- Turns by hand in a grinding fixture and carries the work holder across its front. Datum: the upright's front face; minus is forwards.
- Bearing: 50 mm bore, z 3.5 to 16.5. Behind it a 2.5 mm spacer, then an index ring with a 50 mm register 2 mm deep, six M4 screws on a 41 mm circle and a 4 mm dowel at 210 degrees.
- Work block: 40 mm wide, sole at z -38.5, sliding 25 mm. Its nut clamps from behind with 1 kN, set by a disc spring under its screw's head, and needs room to z -25. The lips must also bear 6 kN, in case the screw is driven on past the flat disc. An M5 x 30 screw from the side, 13 mm below the axis, locks the nut.
- Two stop dogs clamp at any angle at z -11 with M5 nuts 10 mm wide. A separate ring, 56 mm bore, closes their groove behind.
- Other holders: four M6 threads.
- Work of 30 mm passes through.
- 100 N at z -78.5. Grit. No undercutting blades. 300 a year.

Journal, guideway and head must keep their size in grit, so the spindle is tool steel O1: turned, slotted and drilled, then hardened and ground.

The head is 92 mm across, which leaves 26 mm cheeks beside the 40 mm guideway and room for the side screw's 10 mm of thread. Behind the guideway, lips 6 mm thick reach in 4 mm from each side. At 6 kN each carries 3 kN. With the block at its lowest, the lip with the side screw's gap has only 23 mm left under the nut; loaded at its edge, it bends to about 90 MPa. The slot is open at both ends for cutter and wheel.

The dogs' groove is cut as a step that is open to the rear, and the shrunk ring forms its rear lip. Together they make a groove 5.5 mm wide at the mouth and 11 mm within. The 56.04 mm seat gives the ring 0.04 mm of grip. A curved window from the slot lets the nuts in.

The journal is 49.995 mm, a sliding fit. It ends 0.2 mm short of the index ring's register, so the screws clamp the bearing. The bore is 30.2 mm.

The part in OpenSCAD (millimetres):

```openscad
// Spindle.

$fn = 180;
EPS = 0.01;

M4 = 4;
M5 = 5;
M6 = 6;
PITCH = [[M4, 0.7], [M6, 1]];  // ISO 261 coarse
CORE = [[M4, 3.3], [M6, 5]];
RUN_OUT = 3;  // pitches of core hole under a blind thread
LAPPED = 0.005;
SHRINK = 0.04;
EDGE = 0.5;
BRG_D = 50;
BRG_W = 13;
SHOULDER_D = 56;
SPACER_T = 2.5;
CAP_T = 3.5;
NIP = 0.2;  // air between the journal's end and the index ring's register, more than the 0.12 that a bearing may lack in width
JOURNAL_D = BRG_D - LAPPED;
RIB_Z = CAP_T + BRG_W;
HEAD_D = 92;
HEAD_Z = -45;
BORE = 30.2;  // the bore passes work of 30
WAY_W = 40;
LIP_W = 32;
WAY_Z = -38.5;
LIP_Z = -32.5;
FLOOR_Z = -25;
GROOVE_Z = -11;
GROOVE_W = 5.5;
TEE_W = 11;
TEE_IN = 36.5;
TEE_OUT = 43;
WINDOW_R = 40;  // lets the dog nuts in
WINDOW_W = 7;
WINDOW_ANGLE = 20;
FACE_HOLES = [for (x = [-30, 30], y = [-23, 23]) [x, y]];
FACE_THREAD = 9;
TRAVEL_Y = -13;
TRAVEL_Z = (WAY_Z + LIP_Z) / 2;
TRAVEL_HOLE = 7;
TRAVEL_THREAD = 10;
LIP_GAP = 11;
LIP_GAP_R = 3.5;
RIM_Z = GROOVE_Z - GROOVE_W / 2;
TEE_FRONT = GROOVE_Z - TEE_W / 2;
TEE_BACK = GROOVE_Z + TEE_W / 2;
REGISTER = 2;
INDEX_CIRCLE = 41;
INDEX_SCREWS = [0:60:300];
INDEX_DOWEL = 210;
INDEX_THREAD = 8.5;
KEY_D = 4;
KEY_L = 12;
INDEX_Z = RIB_Z + SPACER_T;
TAIL_Z = INDEX_Z + REGISTER - NIP;

function polar(r, angle) = [r * cos(angle), r * sin(angle)];

// A blind hole down from z = 0.
module hole(d, depth) {
    translate([0, 0, -depth])
        cylinder(d = d, h = depth + EPS);
}

module tapped_hole(size, depth) {
    hole(size, depth);
    hole(lookup(size, CORE), depth + RUN_OUT * lookup(size, PITCH));
}

module window_outline() {
    start = 270 - WINDOW_ANGLE / 2;
    end = 270 + WINDOW_ANGLE / 2;
    step = 360 / $fn;
    polygon(concat(
        [for (a = [start:step:end]) polar(WINDOW_R + WINDOW_W / 2, a)],
        [for (a = [end:-step:start]) polar(WINDOW_R - WINDOW_W / 2, a)]
    ));
    for (a = [start, end])
        translate(polar(WINDOW_R, a))
            circle(d = WINDOW_W);
}

module lip_gap_outline() {
    translate([(LIP_GAP - WAY_W) / 2, TRAVEL_Y])
        offset(r = LIP_GAP_R)
            square(LIP_GAP - 2 * LIP_GAP_R, center = true);
}

module turned_body() {
    rotate_extrude()
        polygon([
            [BORE / 2, HEAD_Z],
            [HEAD_D / 2 - EDGE, HEAD_Z],
            [HEAD_D / 2, HEAD_Z + EDGE],
            [HEAD_D / 2, RIM_Z],
            [TEE_OUT, RIM_Z],
            [TEE_OUT, TEE_FRONT],
            [TEE_IN, TEE_FRONT],
            [TEE_IN, TEE_BACK],
            [(SHOULDER_D + SHRINK) / 2, TEE_BACK],
            [(SHOULDER_D + SHRINK) / 2, CAP_T],
            [JOURNAL_D / 2, CAP_T],
            [JOURNAL_D / 2, TAIL_Z - EDGE],
            [JOURNAL_D / 2 - EDGE, TAIL_Z],
            [BORE / 2, TAIL_Z]
        ]);
}

// guideway, lips and the slide nut's room
module guideway() {
    rotate([90, 0, 0])
        linear_extrude(HEAD_D + 2, center = true)
            polygon([
                [-WAY_W / 2, HEAD_Z - EPS],
                [WAY_W / 2, HEAD_Z - EPS],
                [WAY_W / 2, WAY_Z],
                [LIP_W / 2, WAY_Z],
                [LIP_W / 2, LIP_Z],
                [WAY_W / 2, LIP_Z],
                [WAY_W / 2, FLOOR_Z],
                [-WAY_W / 2, FLOOR_Z],
                [-WAY_W / 2, LIP_Z],
                [-LIP_W / 2, LIP_Z],
                [-LIP_W / 2, WAY_Z],
                [-WAY_W / 2, WAY_Z]
            ]);
}

difference() {
    turned_body();
    guideway();

    translate([0, 0, FLOOR_Z - EPS])
        linear_extrude(TEE_FRONT - FLOOR_Z + 2 * EPS)
            window_outline();

    for (p = FACE_HOLES)
        translate([p.x, p.y, HEAD_Z])
            rotate([180, 0, 0])
                tapped_hole(M6, FACE_THREAD);

    // the travel screw's thread lies in the solid cheek, and its tip passes through a gap in the lip
    translate([0, 0, WAY_Z - EPS])
        linear_extrude(LIP_Z - WAY_Z + 2 * EPS)
            lip_gap_outline();
    translate([-HEAD_D / 2, TRAVEL_Y, TRAVEL_Z])
        rotate([0, 90, 0]) {
            cylinder(d = M5, h = HEAD_D / 2);
            cylinder(d = TRAVEL_HOLE, h = (HEAD_D - WAY_W) / 2 - TRAVEL_THREAD);
        }

    translate([0, 0, TAIL_Z]) {
        for (a = INDEX_SCREWS)
            translate(polar(INDEX_CIRCLE / 2, a))
                tapped_hole(M4, INDEX_THREAD);
        translate(polar(INDEX_CIRCLE / 2, INDEX_DOWEL))
            hole(KEY_D, KEY_L / 2);  // tight on an m6 pin
    }
}
```
